**Background:** The sheet door of an outdoor charger, 480 x 650 mm, shuts against a foam seal but has one lock, at mid-height. An upright bar inside each side edge must keep the door straight.

- Datum: the door's middle line, its lower edge and the inner face of its skin.
- Each bar stands 179 mm from the middle line.
- Below it is a steel ledge, 158.5 to 199.5 mm out, its top at 44 mm.
- A crossbar, 12 mm deep, butts against both bars. Its raised part runs from 558 to 598 mm.
- The lock's keeper, with a flat foot of 30 x 24 mm, is fixed in the lock-side bar at 316 mm.
- The seal's inner edge is 206.7 mm out and 616.7 mm up.
- Load: the seal pushes the lock side outward with 250 N, half above the keeper and half below.
- Outdoor air; 4,000 a year.

Held only at mid-height, the door's edge bends away from its seal above and below the lock. A channel along the edge resists that. Its web lies flat on the skin and takes the keeper's foot between its legs.

The channel is 40 mm wide, 12 mm deep and 1.5 mm thick. The legs match the crossbar's depth, so its raised part lands on steel. The length of 556 mm runs from the ledge to 600 mm, just above the crossbar's raised part.

For the strength I take a pessimistic case: all 125 N of the upper half at the very end, 284 mm from the keeper. That makes 35 N m. The channel alone has about 114 mm³, so it sees some 310 MPa. S355 carries this without help from the skin; mild steel, which yields at 235 MPa, would not.

A plain channel is laser-cut and bent twice, then welded in and coated with the door.

The model, in FreeCAD:

```python
"""Door stiffener. The origin is the middle of its lower end, on the door's skin:
179 mm from the door's middle line and 44 mm above the door's lower edge."""

import FreeCAD as App
import Part
from FreeCAD import Vector

T = 1.5  # cabinet sheet; every sheet is bent at an inner radius of its thickness
STIFFENER = (40, 12, 556)


def rounded(box, front, radius):
    """The box with its two upright edges at y = front rounded."""
    edges = [
        e for e in box.Edges
        if abs(e.CenterOfMass.y - front) < 1e-6 and abs(e.CenterOfMass.z - length / 2) < 1e-6
    ]
    return box.makeFillet(radius, edges)


width, deep, length = STIFFENER
left = -width / 2

outside = rounded(Part.makeBox(width, deep, length, Vector(left, 0, 0)), 0, 2 * T)
inside = rounded(Part.makeBox(width - 2 * T, deep - T, length, Vector(left + T, T, 0)), T, T)
stiffener = outside.cut(inside)

result = stiffener
Part.show(result)
```
